Each of a survey cart's two side rails needs an end that the front crossbeam can be screwed to, from the front only. Datum: the rail's axis at its front end.

- The rail is aluminium tube, 40 × 40 × 3.
- The crossbeam is 8 mm thick and ends 60 mm outboard. It has 9 mm holes at 0 and 45 mm outboard, at the rail's mid-height, for M8 × 16 screws.
- A flat deck lies on the rail's top face and reaches 6 mm out over your part.

The front jack pushes up with 600 N, 78 mm ahead of the joint, and each rail takes half. The handle's moment goes another way. Expect drips and road dust. Left and right rails are mirror images. We build five carts a year, so ten of these.

The screws are fitted from the front only, so the part itself must hold the threads. An 8 mm plate of 6061-T6, welded across the tube's end, gives an M8 × 16 screw 8 mm of thread behind the 8 mm crossbeam.

The plate is 40 mm high, flush with the rail, so the deck lies flat across both once the weld's top bead is dressed flush. It runs 60 mm outboard, to the crossbeam's end, and 5 mm past the rail's inner side, which leaves a ledge for the weld.

Half the jack's load, 300 N × 78 mm, tips the joint about an edge 20 mm from the screws: 1.17 kN, or 0.59 kN a screw. The outer screw stands 25 mm beyond the rail's side, so the plate bends there with 590 × 25 / 427 mm³ = 35 MPa.

It is laser-cut with plain faces, so one part turned over serves both sides. The threads are made after welding, with the crossbeam as the jig, and so line up with it.

The model, in FreeCAD:

```python
"""Rail end plate, from the rail's front end: x runs outboard, y up and z forward, as on the right rail."""

import FreeCAD as App
import Part
from FreeCAD import Vector

TUBE = 40
RAIL_X = 250
PLATE_T = 8
FRONT_BEAM_W = 620
FRONT_SCREW_X = (250, 295)

# about the rail's middle
x0 = -TUBE / 2 - 5
x1 = FRONT_BEAM_W / 2 - RAIL_X
plate = Part.makeBox(x1 - x0, TUBE, PLATE_T, Vector(x0, -TUBE / 2, 0))
corners = [e for e in plate.Edges if e.BoundBox.ZLength > PLATE_T / 2]
plate = plate.makeFillet(2, corners)

for x in FRONT_SCREW_X:
    plate = plate.cut(Part.makeCylinder(8 / 2, PLATE_T, Vector(x - RAIL_X, 0, 0)))

result = plate
Part.show(result)
```
